This part carries everything on a palm-sized four-rotor aircraft. The datum is its centre, with x to the left and y to the rear.

- Four motors stand on top, 45 mm from the centre on the diagonals. Each has three M1.4 screws from below on a 6.6 mm circle, one pointing outward.
- Each motor's bush flange, 2.6 mm across, and its shaft end reach up to 1.4 mm below the mounting face and must not project underneath.
- Four M2 screws from below hold the board posts on a 16 mm square.
- A silicone band of 1 mm cord holds a 13 g cell, 17 mm wide, under the centre. It must hook on at the left and right.
- Each motor pulls up with 0.55 N at proof load. Crashes onto hall floors are frequent.
- At most 6 g. The shop stocks no fibre laminate.
- 3,000 a year.

The shaft ends set the thickness: 1.5 mm of plate hides their 1.4 mm. In that thickness nylon would bend about 36 times as far as aluminium, so I rout the frame from 7075-T6, whose strength is there for crashes, and anodise it black.

The outline is an X. The arms taper from a nominal 9 mm at the centre to about 2.8 mm just before the 10.4 mm motor pads, following the bending moment. At the stack holes, 33.7 mm from the load, 0.55 N gives 18.5 N·mm on a net width of 4.9 mm, or 10 MPa. The whole weighs about 5 g.

Each pad has a 3 mm hole for the bush flange and shaft end, and 1.5 mm screw holes with over 1 mm of metal on either side. The band hangs on two T-shaped hooks with 3.2 mm necks. Their 6.6 mm heads stand out 1.7 mm on each side, more than the cord's thickness. The inner corners of the hooks have a 0.9 mm radius, so a small router bit can cut them.

The model, in CadQuery:

```python
"""Frame."""

import math
import cadquery as cq

ARM = 45  # centre to motor axis
FRAME_T = 1.5
PAD_D = 10.4
ARM_ROOT, ARM_TIP = 9, 1.6  # the arm's taper: width at the centre, and at the motor axis
WAIST_R, NECK_R = 3, 4
HOOK_TIP, HOOK_W, HOOK_T, HOOK_R = 12.8, 6.6, 2.2, 0.7  # a T on each side for the battery band
HOOK_NECK, THROAT_R = 3.2, 0.9
STACK = 16  # standard 16 x 16 M2 board stack
STACK_HOLE = 2.2
FOOT_PCD, FOOT_SCREWS = 6.6, 3  # standard foot of 07xx motors, 3 x M1.4
FOOT_HOLE, CLIP_RELIEF = 1.5, 3
ROTORS = {"front left": (-45, -1, 64), "rear left": (45, 1, 117), "rear right": (135, -1, 65), "front right": (225, 1, 120)}


def polar(radius, angle):
    return radius * math.cos(math.radians(angle)), radius * math.sin(math.radians(angle))


STACK_HOLES = [(x * STACK / 2, y * STACK / 2) for x, y in ((1, -1), (1, 1), (-1, 1), (-1, -1))]
FOOT_HOLES = [polar(FOOT_PCD / 2, 360 * k / FOOT_SCREWS) for k in range(FOOT_SCREWS)]
ARM_ANGLES = [45 + 360 * k / len(ROTORS) for k in range(len(ROTORS))]

# one arm with its motor pad, drawn along -x
arm = (
    cq.Workplane("XY")
    .polyline([(0, -ARM_ROOT / 2), (0, ARM_ROOT / 2), (-ARM, ARM_TIP / 2), (-ARM, -ARM_TIP / 2)])
    .close()
    .extrude(FRAME_T)
    .union(cq.Workplane("XY").center(-ARM, 0).circle(PAD_D / 2).extrude(FRAME_T))
)

# the holes under one motor, along +x
foot = (
    cq.Workplane("XY")
    .center(ARM, 0)
    .circle(CLIP_RELIEF / 2)
    .pushPoints(FOOT_HOLES)
    .circle(FOOT_HOLE / 2)
    .extrude(FRAME_T)
)

frame = cq.Workplane("XY").rect(2 * HOOK_TIP, HOOK_NECK).extrude(FRAME_T)
for angle in ARM_ANGLES:
    frame = frame.union(arm.rotate((0, 0, 0), (0, 0, 1), angle))

hook = cq.Workplane("XY").rect(HOOK_T, HOOK_W).extrude(FRAME_T).edges("|Z").fillet(HOOK_R)
for side in (-1, 1):
    frame = frame.union(hook.translate((side * (HOOK_TIP - HOOK_T / 2), 0, 0)))

frame = (
    frame.edges("|Z")
    .filter(lambda e: abs(abs(e.Center().y) - HOOK_NECK / 2) < 0.01 and abs(e.Center().x) < HOOK_TIP - HOOK_R)
    .fillet(THROAT_R)
)
frame = frame.edges("|Z").filter(lambda e: abs(e.Center().x) < 0.01).fillet(WAIST_R)
frame = (
    frame.edges("|Z")
    .filter(lambda e: ARM - PAD_D / 2 + 0.05 < math.hypot(e.Center().x, e.Center().y) < ARM - PAD_D / 3)
    .fillet(NECK_R)
)

frame = frame.cut(cq.Workplane("XY").pushPoints(STACK_HOLES).circle(STACK_HOLE / 2).extrude(FRAME_T))
for angle in ARM_ANGLES:
    frame = frame.cut(foot.rotate((0, 0, 0), (0, 0, 1), angle))

result = frame
```
